Between the belts on the right of a mower's engine we need an upright that holds the rear of the belt cover and two belt keepers.

Datum: floor under the track axis; x forward, z up, y outward from the middle. It stands on the deck, whose top is at z 295 and whose edge is at y 150. The generator belt runs inside it, out to y 131; the main belts run outside it, from y 154.

On its outer face, at y 150, it carries a 16 mm cover post at (-300, 470) and 12 mm keepers at (-300, 513) and (-278, 396). A sheet floor joins its inner face at z 358 to 374. The engine pulley, radius 53, turns at (-365, 435) and may be shifted 5 forward or 20 back, with the engine, to set the belts. The engine's oil drain plug, 14 across, points outward at (-275, 308), ends at y 125 and shifts with it.

Slack belts slap the keepers; the engine shakes everything. One per machine, 400 a year.

The lane between the belts is less than 23 wide, so a flat plate parallel to the belts suits it: 5 mm S355, laser-cut, welded to the deck. It occupies y 145 to 150, flush with the deck's edge and nearly 4 clear of the main belts.

The foot has 55 of weld, because the posts' loads act up to 218 above it and engine shake works the weld. The front edge then leans back toward the top, where less depth is needed.

The rear edge steps twice. Up to z 345 the foot runs back to x -341, 37 below the pulley. Then the edge stays at x -290, well clear of the pulley. Above z 450 it reaches back to -311, so that the cover post and upper keeper have metal all round for their welds. The upper step's rounded corner passes the pulley by nearly 9, and still clears it with the engine shifted forward.

The foot is open from the deck up to z 321, from x -308 to -257, to let a socket onto the drain plug. A socket about 20 across reaches down to z 298, and the plug shifts between x -295 and -270, so the socket has 3 to spare all round. An 18 mm square window with its sill at z 303 would be 5 too high for it and 27 too narrow. The opening takes 51 of the foot's 106, and leaves welds of 33 behind it and 22 in front.

The part in build123d (millimetres):

```python
"""Cover stay, drawn in the side view: x is the brief's x, y its height z; z = 0 is the inner face, at the brief's y 145, and z runs outward."""

from math import acos, sin, tan
from build123d import *

PLATE = 5
DECK_LOW = 290
STAY = [(-341, DECK_LOW + PLATE), (-235, DECK_LOW + PLATE), (-286, 524, 10), (-311, 524, 10), (-311, 461, 10), (-290, 450, 10), (-290, 345, 10), (-341, 345, 10)]
STAY_WINDOW = [(-308, DECK_LOW), (-257, DECK_LOW), (-257, 321, 3), (-308, 321, 3)]  # open down to the deck, for a socket on the drain plug


def rounded(corners, closed):
    """The lines and arcs along a run of corners."""
    points, stops = [Vector(*c[:2]) for c in corners], []
    for i, corner in enumerate(corners):
        here, size = points[i], corner[2] if len(corner) > 2 else 0
        if not size or not closed and i in (0, len(corners) - 1):
            stops.append((here,))
            continue
        back, on = (points[i - 1] - here).normalized(), (points[(i + 1) % len(points)] - here).normalized()
        half = acos(back.dot(on)) / 2
        if size < 0:
            stops += [(here - back * size,), (here - on * size,)]
        else:
            stops.append((here + back * size / tan(half), here + (back + on).normalized() * size * (1 / sin(half) - 1), here + on * size / tan(half)))
    edges = []
    for i, stop in enumerate(stops):
        following = stops[(i + 1) % len(stops)][0]
        if len(stop) > 1:
            edges.append(Edge.make_three_point_arc(*stop))
        if (closed or i < len(stops) - 1) and (following - stop[-1]).length > 1e-6:
            edges.append(Edge.make_line(stop[-1], following))
    return edges


def face_of(edges):
    face = Face(Wire(edges))
    return face if face.normal_at().Z > 0 else -face


def outline(corners, mode=Mode.ADD):
    """Adds a closed outline through corners to the sketch, or cuts it out."""
    add(face_of(rounded(corners, True)), mode=mode)


with BuildPart() as p:
    with BuildSketch():
        outline(STAY)
        outline(STAY_WINDOW, Mode.SUBTRACT)
    extrude(amount=PLATE)

result = p.part
```
